The front castor beam of a warehouse vehicle pushes up on the frame's nose. This part carries that load back to a cross web. Datum: y forward from the web's front face, z up from the base plate's upper face.

- Web: steel, 6 mm thick, 122 mm high.
- Base plate: steel, 8 mm thick, with a locating slot 30.4 x 6.4 mm centred at y = 54, its length along y.
- Load: in braking, the beam's bearing feet push up with 2.1 kN each at y = 89 and y = 179. Two of these parts share it, one each side.
- Room: between y = 124 and 144 the swinging beam comes down to z = 24.
- Dry hall, fixed for life.
- 400 a year.

The part is a gusset: deep at the web, where the moment is greatest, and low under the beam. It is laser-cut from 6 mm S355, to suit the slot, and welded to web and base plate. A tab 30 mm long and 7 mm deep places it in the slot without a fixture and stays inside the 8 mm plate.

At the web it is 87 mm high. The moment there is 2.1 × (89 + 179)/2 = 281 N m per rib, which gives 37 MPa in the rib alone. The upper edge slopes to 21 mm at y = 109 and stays there, 3 mm below the beam's lowest point.

The start of that low part is the weakest section. The outer foot gives 2.1 × 70/2 = 74 N m, or 167 MPa without counting the base plate's help. The rib ends at y = 179, level with the outer foot's middle.

The model, in build123d:

```python
"""Nose rib, drawn flat: x here is the brief's y + 246, y here is the brief's z + 38, and the thickness runs along z."""

from build123d import *

UP = (0, 0, 1)
SKIRT_Z = 30
BASE_T = 8
FLOOR = SKIRT_Z + BASE_T
WEB_T = 6
CROSS_Y = 240
CROSS_OUT = CROSS_Y + WEB_T
RIB_END = 425
RIB_KNEE = 355
RIB_LOW = 59
RIB_HIGH = 125
TAB_L = 30
TAB_H = 7
RIB_TABS = (300,)


def outline(points):
    """A face from corners (x, y) or (x, y, radius)."""
    with BuildSketch(mode=Mode.PRIVATE) as s:
        with BuildLine():
            Polyline(*[p[:2] for p in points], close=True)
        make_face()
        for x, y, *radius in points:
            if radius:
                fillet(s.vertices().sort_by_distance((x, y, 0))[0], radius[0])
    return s.sketch_local


def holes(points, d, plane=Plane.XY, depth=None):
    """Cutters for holes at points of a plane: right through, or depth down from it."""
    drill = Solid.make_cylinder(d / 2, depth or 60, Plane.XY.offset(-(depth or 30)))
    return [plane * Pos(*p) * drill for p in points]


def tabs(places):
    """The corners of tabs along an edge that stands on the base plate."""
    return [(at + s * TAB_L / 2, z) for at in places for s, z in ((-1, FLOOR), (-1, FLOOR - TAB_H), (1, FLOOR - TAB_H), (1, FLOOR))]


def plate(blank, thickness, *tables):
    """A flat piece with the holes {diameter: points} that are drilled after cutting."""
    with BuildPart() as p:
        extrude(blank, thickness, UP)
        for table in tables:
            add([h for d, points in table.items() for h in holes(points, d)], mode=Mode.SUBTRACT)
    return p.part


result = plate(outline([(CROSS_OUT, FLOOR), *tabs(RIB_TABS), (RIB_END, FLOOR), (RIB_END, RIB_LOW, 8), (RIB_KNEE, RIB_LOW, 20), (CROSS_OUT, RIB_HIGH)]), WEB_T)
```
